- Joins a pump's arm, ball guide and lead nuts into one moving unit.
- Datum: the guide block's face, the screw's axis for x, and the guide block's centre for height (mm).
- Guide block: centred at x -19.5; four M3 threads on a 20 x 20 square, 3.5 deep.
- Arm: in front, at x 0, with a tongue 8 wide and 1.5 high; M4 screws at heights -2 and 12.
- Screw axis: 19 behind the face. The driving nut's flange bears upward at height -28; its body is 16 across, its M3 screws at x ±12.5.
- A second nut's flange sits 33.1 above that seat, on a spring 21 across and 25.1 long that presses with 70 N. It has a flat 10.8 from the axis and must not turn.
- Home vane: M3 at x -27.5 and -13.5, height -24, on a plane 35 behind the face.
- Load: 150 N down, 39.5 in front of the face.
- 1,000 a year.

Guide and arm share one upright plane, while the nuts need a level seat. That makes an angle, which I mill from aluminium 6061 and anodise.

The spring sets the shelf: 33.1 - 25.1 = 8 mm. The upright is 8 mm thick too. Load and nut are 58.5 mm apart, so 8.8 N m twists the upright on its way to the guide. At the arm's channel 48 x 7 mm is left: 3 x 8,800 / (48 x 7²) = 11 MPa, which is low.

The upright's back lies 11 mm from the screw's axis, 0.2 mm from the second nut's flat, so it stops that nut turning without an extra piece.

A channel 8.06 mm wide and 1 mm deep takes the arm's tongue on its floor and keeps the arm square. Counterbores 3.2 mm deep leave 4.8 mm under the guide screws, so M3 x 8 reaches 3.2 mm into threads that are 3.5 deep.

CAD program (CadQuery, mm):

```python
"""Carriage. An angle: its upright takes guide block and arm on one face, and keeps the sprung nut from turning; its shelf lies on the other nut.
The guide block's face is at y = 24 and its centre at z = 28; z = 0 is the driving nut's seat, and y runs to the back."""

import cadquery as cq

PITCH = {1.6: 0.35, 3: 0.5, 4: 0.7, 5: 0.8, 6.35: 0.907, 8: 1, 10: 1, 22: 1}
CORE = {1.6: 1.25, 3: 2.5, 4: 3.3, 5: 4.2, 6.35: 5.45, 10: 9, 22: 21}
CLEAR = {1.6: 1.8, 3: 3.4, 4: 4.5}
PLATE_T = 12
BLIND_M3 = 6
ARM_Z = 56
ARM_SCREWS = (18, 32)
TONGUE_W = 8
TONGUE_PLAY = 0.06
CHANNEL = 1
RAIL_X = -19.5
RAIL_SINK = 1
RUNNER_Z = 76
RUNNER_TOP = 13
RUNNER_HOLES = [(x, z) for z in (-10, 10) for x in (-10, 10)]
RAIL_Y = PLATE_T - RAIL_SINK
CARRIAGE_X, CARRIAGE_Y, CARRIAGE_Z, CARRIAGE_H, CARRIAGE_T, CARRIAGE_CBORE = (-33.5, 17), (RAIL_Y + RUNNER_TOP, 59), 48, 48, 8, 3.2
CARRIAGE_SCREWS = [(RAIL_X + x, RUNNER_Z - CARRIAGE_Z + z) for x, z in RUNNER_HOLES]
SCREW_Y = 43
NUT_SCREWS = (-12.5, 12.5)
NUT_ROOM = 16.5
VANE_X = -20.5
VANE_SCREWS = [(VANE_X + x, CARRIAGE_T / 2) for x in (-7, 7)]


def facing_back(y):
    """The upright plane at depth y, facing the back; its coordinates are (z, x)."""
    return cq.Workplane("ZX", origin=(0, y, 0))


def tapped(body, d, depth, plane, places):
    """A thread of that depth, with room for the tap's lead under it."""
    body = body.copyWorkplane(plane).pushPoints(places).hole(d, depth)
    return body.copyWorkplane(plane).pushPoints(places).hole(CORE[d], depth + 1.6 * PITCH[d])


front, back = CARRIAGE_Y[0], CARRIAGE_Y[0] + CARRIAGE_T
width = CARRIAGE_X[1] - CARRIAGE_X[0]

carriage = (
    cq.Workplane("XY", origin=(CARRIAGE_X[0], front, 0))
    .box(width, CARRIAGE_Y[1] - front, CARRIAGE_H, centered=False)
    .edges("|Y")
    .fillet(1)
)
carriage = carriage.cut(
    cq.Workplane("XY", origin=(CARRIAGE_X[0], back, CARRIAGE_T))
    .box(width, CARRIAGE_Y[1], CARRIAGE_H, centered=False)
)
carriage = carriage.cut(
    cq.Workplane("XY", origin=(0, front, 0))
    .box(TONGUE_W + TONGUE_PLAY, 2 * CHANNEL, CARRIAGE_H, centered=(True, True, False))
)

carriage = (
    carriage.copyWorkplane(facing_back(back))
    .pushPoints([(ARM_Z - CARRIAGE_Z + z, 0) for z in ARM_SCREWS])
    .hole(4, CARRIAGE_T)
)
carriage = (
    carriage.copyWorkplane(facing_back(back))
    .pushPoints([(z, x) for x, z in CARRIAGE_SCREWS])
    .cboreHole(CLEAR[3], 6, CARRIAGE_CBORE, CARRIAGE_T)
)

shelf = cq.Workplane("XY", origin=(0, SCREW_Y, CARRIAGE_T))
carriage = carriage.copyWorkplane(shelf).pushPoints([(0, 0)]).hole(NUT_ROOM, CARRIAGE_T)
carriage = carriage.copyWorkplane(shelf).pushPoints([(x, 0) for x in NUT_SCREWS]).hole(3, CARRIAGE_T)

carriage = tapped(carriage, 3, BLIND_M3 + 2, facing_back(CARRIAGE_Y[1]), [(z, x) for x, z in VANE_SCREWS])

result = carriage
```
